A bare hand, often wet or muddy, squeezes this soft cover on one handle of a pair of pruning shears with up to 300 N. It lies on a rigid PP body that, measured from the tool's pivot axis with the handle toward -Y and outward +X, is 12.5 mm wide and 10.5 mm thick at Y -62.5, 15.5 mm wide and 13 mm thick at Y -107, and ends at Y -136; at the top it meets a collar along a slanted line from (4, -53) to (30, -42.5), where the collar stands 1.5 mm proud at the sides and 2 mm on the faces. To leave finger room the cover must stay at least 6 mm from X = 0, and it may reach down to Y -155; yearly need 200,000.

Grip in the wet calls for a soft, slightly tacky surface, and TPE moulded over the PP body provides it without glue or a separate fitting step.

The cover starts flush with the collar, so there is no lip to peel or to rub the hand. It keeps about 1.5 mm at the sides and 2 mm front and back over most of its length. Its end is 4.5 mm thick, to cushion knocks.

Outside, the grip is 15.5 mm wide at a waist near Y -62 and swells to 19 mm wide and 17 mm thick near Y -115, where the palm presses, and to 20.5 mm wide near Y -127. The inner side comes no closer than about 7.5 mm to X = 0. The sections are smooth ovals, widest at mid-thickness, so a two-part mould opens without an undercut.

CAD program (CadQuery, mm):

```python
"""Left skin."""

import cadquery as cq

GRIP = [(-28, 9.5, 24, 11), (-32.5, 9, 24.5, 11.5), (-37, 8.5, 25, 12), (-41.5, 8, 25.5, 12.5), (-46.5, 7.5, 27, 13), (-51, 7.5, 25.5, 13.5),
        (-56, 7.5, 24, 14), (-62.5, 8, 23.5, 14.5), (-70, 8.5, 24, 15), (-79, 9.5, 25.5, 15.5), (-87, 10.5, 27, 16), (-96.5, 11.5, 29, 16.5),
        (-107, 12.5, 31, 17), (-115, 13, 32, 17), (-122, 12.5, 32, 16.5), (-127, 11, 31.5, 16), (-132, 10.5, 30, 14.5),
        (-135.5, 12, 28, 12.5), (-138, 14, 26, 9.5), (-139.5, 16, 24, 6.5), (-140.5, 19, 21, 2)]
SKIN_SIDE, SKIN_FACE = 1.5, 2
CORE_END = [(-122, 14.5, 30.5, 12.5), (-127, 13.5, 30, 12), (-131, 14.5, 29, 10.5), (-133.5, 16.5, 27.5, 8), (-135, 18.5, 25.5, 5.5), (-136, 20.5, 23.5, 2.5)]
CORE = [(y, inner + SKIN_SIDE, outer - SKIN_SIDE, thick - 2 * SKIN_FACE) for y, inner, outer, thick in GRIP if y > CORE_END[0][0]] + CORE_END
SECTION = [(0, -0.5), (0.25, -0.47), (0.4, -0.38), (0.48, -0.22), (0.5, 0), (0.48, 0.22), (0.4, 0.38), (0.25, 0.47)]  # half a unit section
ABOVE_SEAM = [(4, -53), (30, -42.5), (30, -25), (4, -25)]  # the skin ends at the collar's step
DRAFT = 2


def lofted(rows):
    """A smooth body through rounded sections."""
    unit = SECTION + [(-x, -z) for x, z in SECTION]
    wires = []
    for y, inner, outer, thick in rows:
        points = [cq.Vector((inner + outer) / 2 + x * (outer - inner), y, z * thick) for x, z in unit]
        edge = cq.Edge.makeSpline(points, periodic=True, parameters=list(range(len(unit) + 1)))
        wires.append(cq.Wire.assembleEdges([edge]))
    return cq.Workplane(obj=cq.Solid.makeLoft(wires))


def drafted(corners):
    """A prism that leans in both ways from the parting plane."""
    return cq.Workplane("XY").polyline(corners).close().extrude(10, both=True, taper=DRAFT)


result = lofted(GRIP).cut(drafted(ABOVE_SEAM)).cut(lofted(CORE))
```
